Rear half of a four-pole, 400 V switch module, holding fixed contacts and magnet. 50,000 a year.

Datum: centre of the joint with the front half; depths run rearward.

- Front half: 58.8 x 28 mm, walls 1.5 mm. Two 2.9 mm screws, 19 mm left and 17 mm up and diagonally opposite.
- Rocker axle: 3 mm, upright, 6 mm right, 4 mm ahead of the joint in rear-open notches. It pushes rearward with up to 225 N.
- Poles: 14.3 and 23.7 mm left and right. In each, a 21.4 mm upright bridge in a 7.3 x 6 mm tower moves 4 mm.
- The carrier's 6 mm thick crossbar reaches depth 8.
- Eight contacts, 8 mm above and below centre: feet at depth 17, 6.3 x 0.8 mm tabs leaving rearward 3.4 mm outboard of the pole.
- Return springs: 2.3 mm bore, 7.1 mm left and right.
- Magnet legs: 8.5 x 8.4 mm, 7.8 mm above and below. A 2 mm cross pin, 8.3 mm up at depth 40.6, takes 100 N rearward. The lower leg's coil reaches 3.1 mm above centre.
- Self-extinguishing.

Contacts and magnet must keep their places relative to each other, so one moulding holds both. It is glass-filled PA6 V0: insulating, self-extinguishing and stiff under the pin.

Each pole has its own chamber, 8.3 mm wide, with at least 1.1 mm of wall to the next, so an arc has no straight path to its neighbour. A trench 6.4 mm wide lets the crossbar pass and ends 0.3 mm beyond its stroke.

The floor is 2 mm thick. Bosses behind it lengthen the tab slots to 3.5 mm, which steadies the tabs when leads are pushed on.

Two cheeks hold the magnet's yoke behind its upper leg, because the coil fills the space round the lower one. They are 2.2 mm thick at the root and about 1.75 mm at the pin, where 50 N each gives 50 / (2 x 1.75) = 14 MPa of bearing pressure. Two side pins in the mould form their holes.

Small tongues, 3 x 1.5 mm, close the axle's notches. Half of 225 N loads each to about 26 MPa.

The part in CadQuery (millimetres):

```python
"""Terminal base. Seen from the front, x points right and y down; z runs rearward, with the joint at z = 11."""

import cadquery as cq

DRAFT = 0.6
PLAY = 0.2
CLEAR = 3.2
BOSS = 5.8
CORNERS = [(i, j) for i in (-1, 1) for j in (-1, 1)]
STROKE = 4
CASE_W, CASE_H, CASE_WALL, CASE_JOINT, BASE_FLOOR, BASE_BACK = 58.8, 28, 1.5, 11, 28, 30
CASE_SCREWS = [(-19, -17), (19, 17)]
POLES, CHAMBER_W, MAGNET_ROOM, BREAK_Y = (-23.7, -14.3, 14.3, 23.7), 8.3, 18.1, 8
CARRIER_H = 6
CARRIER_BACK = 15
RAILS = [(i * (POLES[3] + CHAMBER_W / 2), j * (CARRIER_H / 2 + 0.8)) for i, j in CORNERS]  # guides of the carrier
TAB_W = 6.3
TAB_T = 0.8
TAB_X = 3
TAB_BOSS = 3.5
TAB_BEND = 1
RETURN_SPRINGS, RETURN_PEG = [(-7.1, 0), (7.1, 0)], 2
LEG = 8.5
STACK_ROOM = 8.7
LEG_Y = 7.8
COIL_L = 17
YOKE = BASE_BACK + COIL_L + 0.3
CORE_PIN, CORE_PIN_L, CORE_PIN_AT, CHEEK_T = 2, 14, (-LEG_Y - 0.5, YOKE + LEG / 2), 2.2
PIVOT_X = 6
PIVOT_Z = 7
PIVOT_D = 3


def block(w, h, r, z0, z1, at=((0, 0),), taper=DRAFT):
    """Rounded rectangles at z0, narrowing by the draft toward z1."""
    outline = cq.Sketch().rect(w, h)
    if r:
        outline = outline.vertices().fillet(r)
    prism = cq.Workplane("XY", origin=(0, 0, z0)).placeSketch(outline).extrude(z1 - z0, taper=taper).val()
    return cq.Workplane("XY").pushPoints(at).eachpoint(lambda loc: prism.moved(loc), True)


def outward(x):
    return 1 if x > 0 else -1


TABS = [(x + outward(x) * (TAB_X + TAB_T / 2), y) for y in (-BREAK_Y, BREAK_Y) for x in POLES]

room = CASE_H - 2 * CASE_WALL
pivots = [(PIVOT_X, j * (room + CASE_WALL) / 2) for j in (-1, 1)]
base = (
    block(CASE_W, CASE_H, 1.5, CASE_JOINT, BASE_BACK)
    .union(block(BOSS + 0.6, BOSS + 2, 2, CASE_JOINT, CASE_JOINT + 2, CASE_SCREWS))
    .union(block(PIVOT_D, CASE_WALL, 0, CASE_JOINT, PIVOT_Z + PIVOT_D / 2 + 0.1, pivots))
    .cut(block(MAGNET_ROOM, room, 0.5, CASE_JOINT, BASE_FLOOR))
    .cut(block(CHAMBER_W, room, 0.5, CASE_JOINT, BASE_FLOOR, [(x, 0) for x in POLES]))  # an arc chamber for each pole
    .cut(block(2 * POLES[3], CARRIER_H + 2 * PLAY, 0, CASE_JOINT, CARRIER_BACK + STROKE + 0.3))  # its floor takes a hard push
    .union(block(2.4, 1.3, 0, BASE_FLOOR, CASE_JOINT, RAILS))
)

pegs = (
    cq.Workplane("XY", origin=(0, 0, BASE_FLOOR))
    .pushPoints(RETURN_SPRINGS)
    .circle(RETURN_PEG / 2)
    .extrude(-6, taper=DRAFT)
)
bends = [(x - outward(x) * TAB_BEND / 2, y) for x, y in TABS]
base = (
    base.union(pegs)
    .union(block(3, TAB_W + 2.4, 0.5, BASE_BACK, BASE_FLOOR + TAB_BOSS, TABS))
    .cut(block(TAB_T, TAB_W, 0, BASE_FLOOR, BASE_FLOOR + TAB_BOSS, TABS, 0))
    .cut(block(TAB_BEND + TAB_T, TAB_W, 0, BASE_FLOOR, BASE_FLOOR + TAB_BEND, bends, 0))
    .cut(block(STACK_ROOM, LEG + PLAY, 0, BASE_FLOOR, BASE_BACK, [(0, -LEG_Y), (0, LEG_Y)], 0))
)

cheeks = [(i * (STACK_ROOM + CHEEK_T) / 2, CORE_PIN_AT[0]) for i in (-1, 1)]
base = base.union(block(CHEEK_T, LEG + 1, 0, BASE_BACK, YOKE + LEG - PLAY, cheeks))  # the yoke is pinned between them

# ISO 8740 hole: only the pin's ridges bite
pin_hole = cq.Workplane("YZ").center(*CORE_PIN_AT).circle(CORE_PIN / 2).extrude(CORE_PIN_L, both=True)
screw_holes = cq.Workplane("XY", origin=(0, 0, CASE_JOINT)).pushPoints(CASE_SCREWS).circle(CLEAR / 2).extrude(2)

result = base.cut(pin_hole).cut(screw_holes)
```
